This plate hangs a picker robot in a packing machine; we need 100 a year, as light as practical, for wet halls. Datum: centre of the front face, x right, y up.
- Two drives from behind at (±125, 0): spigot 140, flange 179, twelve M6 on 168 mm; 990 N·m each. A 155 mm ring turns 38 mm in front of each flange's seat.
- Frame bolts M10: x ±185 and ±263 at y 117.5 and 164.5; x ±97.5 and ±160.5 at y −117.5 and −164.5. Between the lower pads 170 mm is clear.
- Rod post in front at (0, −151): pilot 38 x 4, eight M8 on 50 mm from behind; 710 N·m, doubled in a power cut.
- M6 from behind: (±244, 53), (±244, −3), earth (0, 45).
- Service pins: 8 mm at (±47, −157), 6 mm at (±199.5, 15).
- M12 eye bolts, top edge, x ±224.

Everything refers to one flat plate, so I mill it from 50 mm 6061-T6 plate: 595 x 368 x 25 mm, 38 mm thick at the boss behind, and 45 mm over all with the two lifting bosses in front. At 100 a year a casting pattern is hard to pay off.

The thickness comes from the threads. The blind M6 holes take 17 mm of thread, and about 20 mm with the drill point, so 5 mm of closed metal keeps water out at the front. It also leaves 13 mm to the turning ring.

Pockets 21 mm deep from behind leave a 4 mm skin and ribs between the drives, bolt groups and bracket screws. Their corners are R12.

The post's moment is the hard load. A boss 156 mm wide and 13 mm proud stands behind it, inside the 170 mm gap, making 38 mm of metal under the screws and leading the moment towards the lower bolts. Its root has a 4 mm fillet.

The M12 threads are 24 mm deep in the top edge. A DIN 580 M12 eye bolt has a 30 mm collar that must bear all round, and the plain edge is 25 mm wide, 24 mm of it flat: 6 mm short. So a boss 36 mm wide, 32 mm high and 7 mm proud stands in front of each thread, whose axis lies 9 mm behind the front face. That makes 31.7 mm of flat, at least 0.7 mm beyond the collar on either side. Behind the edge the frame's pads need the room; in front the bosses stay lower than the 9 mm heads of the frame bolts beside them. They take 50 mm plate instead of 40, about 6 kg more to mill away. M8 eye bolts, with a 20 mm collar, would seat on the plain edge, but you asked for M12. The lower corners are cut back at 30°.

CAD program (FreeCAD, mm):

```python
"""Base plate. Front face on z = 0, origin between the shoulders."""

import math
import FreeCAD as App
import Part
from FreeCAD import Vector

SHOULDER_X = 125
ANCHOR_DROP = 151  # short rod's anchor, below the shoulders
POSE = 11.4  # both arms above horizontal
PITCH = {4: 0.7, 5: 0.8, 6: 1, 8: 1.25, 10: 1.5, 12: 1.75}  # ISO metric coarse
TAP_DRILL = {4: 3.3, 5: 4.2, 6: 5, 8: 6.8, 10: 8.5, 12: 10.2}
CLEAR = {4: 4.5, 5: 5.5, 6: 6.6, 8: 9, 10: 11}  # ISO 273 medium
DRILL_POINT = 140
UNDER_TAP = 2  # pitches of drilled hole under a blind thread
UNDER_PILOT = 0.5  # a blind seat is so much deeper than its pilot
EDGE = 0.5  # usual chamfer
EDGE_BREAK = 0.3  # on cut edges that a hand meets
LEAD_IN = 1
PLATE_W, PLATE_H = 595, 368
PLATE_T = 25
PLATE_KNEE, PLATE_SLANT = 18, 30  # the cut-back corners begin this far below the shoulders
PLATE_TOP_R, PLATE_KNEE_R, PLATE_FOOT_R = 35, 20, 75
MOUNT_UPPER_X, MOUNT_UPPER_PITCH = 224, 78
MOUNT_LOWER_X, MOUNT_LOWER_PITCH = 129, 63
MOUNT_Z, MOUNT_ROW_PITCH = 141, 47
FORK_X, FORK_DROP, FORK_D = 47, 157, 8  # reamed holes for the calibration fork, a service tool
ZERO_PIN, ZERO_PIN_R = 6, 76  # a setting pin through the hub ring's notch into the plate holds an arm at POSE while its encoder is zeroed
PLATE_THREAD = 17  # blind M6 from behind
LIFT_THREAD, LIFT_SINK = 24, 14  # countersunk M12 in the top edge over each upper bolt group, for DIN 580 eye bolts while the robot is hoisted
LIFT_BACK = 9  # their axis, behind the front face
LIFT_BOSS_W, LIFT_BOSS_H, LIFT_BOSS_T = 36, 32, 7  # in front of each, down from the top edge: seats the eye bolt's 30 collar all round, and stays lower than the mounting bolts' heads
EARTH_AT = (0, 45)
PLATE_BOSS_W, PLATE_BOSS_H, PLATE_BOSS_T, PLATE_BOSS_ROOT_R = 156, 89, 13, 4  # behind the anchor, up from the lower edge: carries its moment to the lower bolts
PLATE_POCKET_DEPTH, PLATE_POCKET_R = 21, 12  # in the rear face
PLATE_POCKETS = ([(5, 54), (42, 54), (78, 94), (170, 100), (170, 176), (5, 176)], [(177, -82), (177, -160), (206, -160), (291, -13), (238, -13)],
                 [(222, 7), (289, 7), (289, 43), (222, 43)], [(222, 63), (289, 63), (289, 102), (222, 102)],
                 [(200, 110), (248, 110), (248, 148), (200, 148)], [(113, -172), (145, -172), (145, -104), (113, -104)])  # the right half's
PLATE_MIDDLE_POCKET = [(60, -84), (30, -20), (30, 32)]  # its right side, between the gearboxes
GEAR_SPIGOT = 140
GEAR_PCD = 168
GEAR_SCREWS = 12
BRACKET_SCREW_X = 28
BRACKET_SCREW_Z = 119
BRACKET_RISE = 25
ANCHOR_PILOT, ANCHOR_PILOT_L = 38, 4
ANCHOR_PCD = 50
ANCHOR_SCREWS = 8


def polar(radius, angle):
    return radius * math.cos(math.radians(angle)), radius * math.sin(math.radians(angle))


def ring_of(pcd, count, first=0):
    return [polar(pcd / 2, first + k * 360 / count) for k in range(count)]


ANCHOR_GRIP = PLATE_T + PLATE_BOSS_T
MOUNT_HOLES = [(s * (x + i * pitch / 2), z + j * MOUNT_ROW_PITCH / 2) for x, pitch, z in ((MOUNT_UPPER_X, MOUNT_UPPER_PITCH, MOUNT_Z), (MOUNT_LOWER_X, MOUNT_LOWER_PITCH, -MOUNT_Z)) for s in (-1, 1) for i in (-1, 1) for j in (-1, 1)]
SHOULDERS = [(-SHOULDER_X, 0), (SHOULDER_X, 0)]
FORK_HOLES = [(-FORK_X, -FORK_DROP), (FORK_X, -FORK_DROP)]
GEAR_HOLES = ring_of(GEAR_PCD, GEAR_SCREWS)
BRACKET_HOLES = [(-BRACKET_SCREW_X, BRACKET_SCREW_Z), (BRACKET_SCREW_X, BRACKET_SCREW_Z)]
PLATE_TAPPED = ([(sx + x, y) for sx, _ in SHOULDERS for x, y in GEAR_HOLES] + [EARTH_AT]
                + [(s * (SHOULDER_X + out), BRACKET_RISE + up) for s in (-1, 1) for up, out in BRACKET_HOLES])
ZERO_HOLES = [(s * (SHOULDER_X + polar(ZERO_PIN_R, POSE)[0]), polar(ZERO_PIN_R, POSE)[1]) for s in (-1, 1)]
LIFT_HOLES = [(s * MOUNT_UPPER_X, PLATE_H / 2, -LIFT_BACK) for s in (-1, 1)]
ANCHOR_HOLES = ring_of(ANCHOR_PCD, ANCHOR_SCREWS, 180 / ANCHOR_SCREWS)
DOWN = Vector(0, 0, -1)


def rounded_outline(*corners):
    """A polygon of corners (x, y, radius); a radius of 0 stays sharp."""
    points = [Vector(x, y, 0) for x, y, _ in corners]
    bends = []
    for k, point in enumerate(points):
        radius = corners[k][2]
        back = (points[k - 1] - point).normalize()
        ahead = (points[(k + 1) % len(points)] - point).normalize()
        half = back.getAngle(ahead) / 2
        reach = radius / math.tan(half)
        middle = point + (back + ahead).normalize() * (radius / math.sin(half) - radius)
        bends.append((point + back * reach, middle, point + ahead * reach))
    edges = []
    for k, (start, middle, end) in enumerate(bends):
        edges.append(Part.LineSegment(bends[k - 1][2], start).toShape())
        if corners[k][2]:
            edges.append(Part.Arc(start, middle, end).toShape())
    return Part.Face(Part.Wire(edges))


def edges_at(shape, z):
    return [e for e in shape.Edges if abs(e.CenterOfMass.z - z) < 1e-4]


def drill_tip(d):
    return d / 2 / math.tan(math.radians(DRILL_POINT / 2))


def drilled_depth(size, thread):
    return thread + UNDER_TAP * PITCH[size]


def tapped_hole(size, thread):
    """A blind thread below z = 0, with its drilled run-out."""
    core, depth = TAP_DRILL[size], drilled_depth(size, thread)
    hole = Part.makeCylinder(size / 2, thread, Vector(0, 0, 0), DOWN)
    drilled = Part.makeCylinder(core / 2, depth, Vector(0, 0, 0), DOWN)
    tip = Part.makeCone(core / 2, 0, drill_tip(core), Vector(0, 0, -depth), DOWN)
    return hole.multiFuse([drilled, tip])


def pilot_seat(d, depth):
    """A bored seat below z = 0, with a flat floor and a lead-in."""
    seat = Part.makeCylinder(d / 2, depth, Vector(0, 0, 0), DOWN)
    return seat.fuse(Part.makeCone(d / 2 + EDGE, d / 2, EDGE, Vector(0, 0, 0), DOWN))


def through_bore(d, length, lead_in=EDGE):
    """A bore from z = 0 up, chamfered at both mouths."""
    bore = Part.makeCylinder(d / 2, length)
    lower = Part.makeCone(d / 2 + lead_in, d / 2, lead_in)
    upper = Part.makeCone(d / 2, d / 2 + lead_in, lead_in, Vector(0, 0, length - lead_in))
    return bore.multiFuse([lower, upper])


def through_hole(d, x, y):
    return Part.makeCylinder(d / 2, ANCHOR_GRIP + 2, Vector(x, y, -ANCHOR_GRIP - 1))


def plate_outline():
    x, y = PLATE_W / 2, PLATE_H / 2
    foot = x - (y - PLATE_KNEE) * math.tan(math.radians(PLATE_SLANT))
    right = [(foot, -y, PLATE_FOOT_R), (x, -PLATE_KNEE, PLATE_KNEE_R), (x, y, PLATE_TOP_R)]
    return rounded_outline(*right, *[(-a, b, r) for a, b, r in reversed(right)])


def plate_pockets():
    sides = [[(s * x, y) for x, y in corners[::s]] for corners in PLATE_POCKETS for s in (-1, 1)]
    middle = [(s * x, y) for s in (1, -1) for x, y in PLATE_MIDDLE_POCKET[::s]]
    return [rounded_outline(*[(x, y, PLATE_POCKET_R) for x, y in corners]) for corners in (*sides, middle)]


def plate_boss():
    """Drawn on past the plate's lower edge."""
    half, low, top = PLATE_BOSS_W / 2, -PLATE_H / 2 - PLATE_BOSS_H, -PLATE_H / 2 + PLATE_BOSS_H
    return rounded_outline(*[(x, y, PLATE_POCKET_R) for x, y in ((-half, low), (half, low), (half, top), (-half, top))])


def lift_bosses():
    """Flush with the plate's top edge."""
    half, top = LIFT_BOSS_W / 2, PLATE_H / 2
    low = top - LIFT_BOSS_H
    return [rounded_outline((x - half, low, PLATE_POCKET_R), (x + half, low, PLATE_POCKET_R), (x + half, top, 0), (x - half, top, 0)) for x, _, _ in LIFT_HOLES]


plate = Part.makeBox(2 * PLATE_W, 2 * PLATE_H, PLATE_T, Vector(-PLATE_W, -PLATE_H, -PLATE_T))
plate = plate.fuse(plate_boss().extrude(DOWN * ANCHOR_GRIP)).removeSplitter()
root = [e for e in edges_at(plate, -PLATE_T) if e.CenterOfMass.Length < PLATE_H]  # not the stock's outer edges
plate = plate.makeFillet(PLATE_BOSS_ROOT_R, root)
plate = plate.common(plate_outline().extrude(DOWN * (ANCHOR_GRIP + 1))).removeSplitter()
plate = plate.makeChamfer(LEAD_IN, edges_at(plate, 0))
plate = plate.makeChamfer(EDGE_BREAK, edges_at(plate, -ANCHOR_GRIP))

bosses = []
for outline in lift_bosses():  # from inside the plate, to fill its front chamfer there
    boss = outline.translated(Vector(0, 0, -LIFT_BACK)).extrude(Vector(0, 0, LIFT_BACK + LIFT_BOSS_T))
    bosses.append(boss.makeChamfer(EDGE_BREAK, edges_at(boss, LIFT_BOSS_T)))
plate = plate.multiFuse(bosses).removeSplitter()

holes = [pilot_seat(ANCHOR_PILOT, ANCHOR_PILOT_L + UNDER_PILOT).translated(Vector(0, -ANCHOR_DROP, 0))]
holes += [through_hole(CLEAR[8], x, y - ANCHOR_DROP) for x, y in ANCHOR_HOLES]
holes += [through_bore(GEAR_SPIGOT, PLATE_T, LEAD_IN).translated(Vector(x, y, -PLATE_T)) for x, y in SHOULDERS]
rear_thread = tapped_hole(6, PLATE_THREAD).rotated(Vector(0, 0, 0), Vector(1, 0, 0), 180)
holes += [rear_thread.translated(Vector(x, y, -PLATE_T)) for x, y in PLATE_TAPPED]
holes += [through_hole(CLEAR[10], x, y) for x, y in MOUNT_HOLES]
holes += [through_hole(FORK_D, x, y) for x, y in FORK_HOLES]
holes += [through_hole(ZERO_PIN, x, y) for x, y in ZERO_HOLES]
lift_sink = Part.makeCone(LIFT_SINK / 2, 0, LIFT_SINK / 2, Vector(0, 0, 0), DOWN)
lift_thread = tapped_hole(12, LIFT_THREAD).fuse(lift_sink).rotated(Vector(0, 0, 0), Vector(1, 0, 0), -90)
holes += [lift_thread.translated(Vector(*at)) for at in LIFT_HOLES]
plate = plate.cut(holes)

pockets = [outline.translated(Vector(0, 0, -PLATE_T)) for outline in plate_pockets()]
plate = plate.cut([pocket.extrude(Vector(0, 0, PLATE_POCKET_DEPTH)) for pocket in pockets]).removeSplitter()
mouths = [e.CenterOfMass for pocket in pockets for e in pocket.Edges]
plate = plate.makeChamfer(EDGE_BREAK, [e for e in edges_at(plate, -PLATE_T) if any(e.CenterOfMass.distanceToPoint(m) < 1e-3 for m in mouths)])

result = plate
Part.show(result)
```
